This shaft carries the moving link at the knee or ankle of a powered leg exoskeleton and brings it the torque of a bevel wheel.

Heights are along the axis, from the plane between the legs:

- Ball bearings: 17 mm bore from 15.4 to 23.4 mm; 20 mm bore from 42 to 51 mm.
- Bevel wheel: from 24.7 to 42 mm. Its bore is a hexagon 18 mm across flats up to 37 mm, then round, 19.9 mm.
- Circlip and shim: a 1 mm circlip from 23.4 mm and a 0.3 mm shim above it hold the wheel against the 20 mm bearing.
- Link: a 43 mm recess with its floor at 59.4 mm. It has six M4 screws on a 30 mm circle, and four 4 mm dowels at 16 mm radius, ±30° and ±150° from straight down.
- An O-ring of 38 × 1.5 mm lies in the housing face at 53.3 mm and seals against this piece.
- A fixed 10 mm post stands in the axis.
- Peak torque: 67 N m, both ways.
- 80 a year.

Torque enters at the wheel and leaves at the link, so everything between them is one piece of 42CrMo4, turned with its journals and pilot ground on one axis.

The 11 mm bore clears the post. The weakest section in torsion is the hexagon, 17.94 mm across flats: taken as a tube, 67 N m gives about 69 MPa. The hexagon only drives. A ground pilot of 19.88 mm centres the wheel, and retaining compound fills the play of both.

A 42.96 mm flange centres the link. Its four pressed dowels carry 67 / (4 × 0.016) = 1,050 N each, or 83 MPa in shear, and the screws only clamp. The flange's underside at 53.8 mm leaves 0.5 mm over the housing and closes on the O-ring.

The journal for the 20 mm bearing is 20.01 mm, a press fit. The tail is a push fit, with a circlip groove above its bearing.

The model, in FreeCAD:

```python
"""Pivot shaft. The wheel is centred on a ground pilot and driven by the hexagon; retaining compound fills the play of both."""

import math

import FreeCAD as App
import Part
from FreeCAD import Vector

LEAD_IN = 0.4
DOWEL_SEAT = 3.98
WHEEL_PILOT = (19.9, 37)
MAIN_BEARING, MAIN_BEARING_Z, MAIN_JOURNAL = (20, 37, 9), 42, 20.01  # 6904-2RS: a ground k5 journal on this shaft, an H7 seat in the housing
TAIL_BEARING = (17, 35, 8)
TAIL_BEARING_Z = 15.4
SHAFT_END, SHAFT_BORE, SHAFT_HEX, HEX_PLAY, SHAFT_SEAT, FLANGE_Z = 15.6, 11, 18, 0.06, 43, (53.8, 59.4)
CIRCLIPS = {6: (5.7, 0.8, 0.7), 17: (16.2, 1.1, 1), 20: (19, 1.3, 1.2)}  # DIN 471: the groove's diameter and width, the ring's thickness
CIRCLIP_Z = TAIL_BEARING_Z + TAIL_BEARING[2]
SHIM, SHIM_Z = (17, 24, 0.3), CIRCLIP_Z + CIRCLIPS[17][2]  # DIN 988
HUB_CIRCLE = 30
HUB_DOWEL_R = 16


def polar(r, angle):
    """A point r from the origin, turned forward from straight down."""
    return r * math.sin(math.radians(angle)), -r * math.cos(math.radians(angle))


HUB_SCREWS, HUB_DOWELS = [polar(HUB_CIRCLE / 2, 60 * k) for k in range(6)], [polar(HUB_DOWEL_R, a) for a in (-150, -30, 30, 150)]


def outline(points):
    """A face through corners."""
    return Part.Face(Part.makePolygon(points + points[:1]))


def holes(points, d, z0, z1):
    return [Part.makeCylinder(d / 2, z1 - z0, Vector(x, y, z0)) for x, y in points]


def turned(profile):
    """Revolves corners (r, z) about z."""
    return outline([Vector(r, 0, z) for r, z in profile]).revolve(Vector(0, 0, 0), Vector(0, 0, 1), 360)


def groove(d, z0, z1):
    return turned([(d / 2, z0), (d, z0), (d, z1), (d / 2, z1)])


def pivot_shaft_profile():
    tail, main, bore, flange = TAIL_BEARING[0] / 2, MAIN_JOURNAL / 2, SHAFT_BORE / 2, SHAFT_SEAT / 2 - 0.02
    pilot, step, shoulder = WHEEL_PILOT[0] / 2 - 0.01, SHIM_Z + SHIM[2], MAIN_BEARING_Z + MAIN_BEARING[2]
    return [(bore, SHAFT_END), (tail - 0.3, SHAFT_END), (tail, SHAFT_END + 0.3), (tail, step), (pilot - 0.5, step), (pilot, step + 0.5),
            (pilot, MAIN_BEARING_Z), (main, MAIN_BEARING_Z + 0.5), (main, shoulder), (main + 1.7, shoulder),
            (main + 1.7, FLANGE_Z[0]), (flange, FLANGE_Z[0]), (flange, FLANGE_Z[1] - LEAD_IN), (flange - LEAD_IN, FLANGE_Z[1]), (bore, FLANGE_Z[1])]


def hexagon(flats, z0, z1):
    corners = [polar(flats / 2 / math.cos(math.pi / 6), 30 + 60 * k) for k in range(6)]
    return outline([Vector(x, y, z0) for x, y in corners]).extrude(Vector(0, 0, z1 - z0))


def circlip_groove(shaft, start):
    """Its diameter and its two ends, for a ring that begins at start."""
    d, wide, thick = CIRCLIPS[shaft]
    return d, start - (wide - thick) / 2, start + (wide + thick) / 2


shaft = turned(pivot_shaft_profile())
shaft.rotate(Vector(0, 0, 0), Vector(0, 0, 1), 30)  # puts the seam on a flat of the hexagon, clear of its corners
shaft = shaft.cut(groove(*circlip_groove(TAIL_BEARING[0], CIRCLIP_Z)))
hex_z = SHIM_Z, WHEEL_PILOT[1] + 0.3
shaft = shaft.cut(hexagon(30, *hex_z).cut(hexagon(SHAFT_HEX - HEX_PLAY, *hex_z)))
shaft = shaft.cut(holes(HUB_SCREWS, 4, *FLANGE_Z) + holes(HUB_DOWELS, DOWEL_SEAT, *FLANGE_Z))

result = shaft
Part.show(result)
```
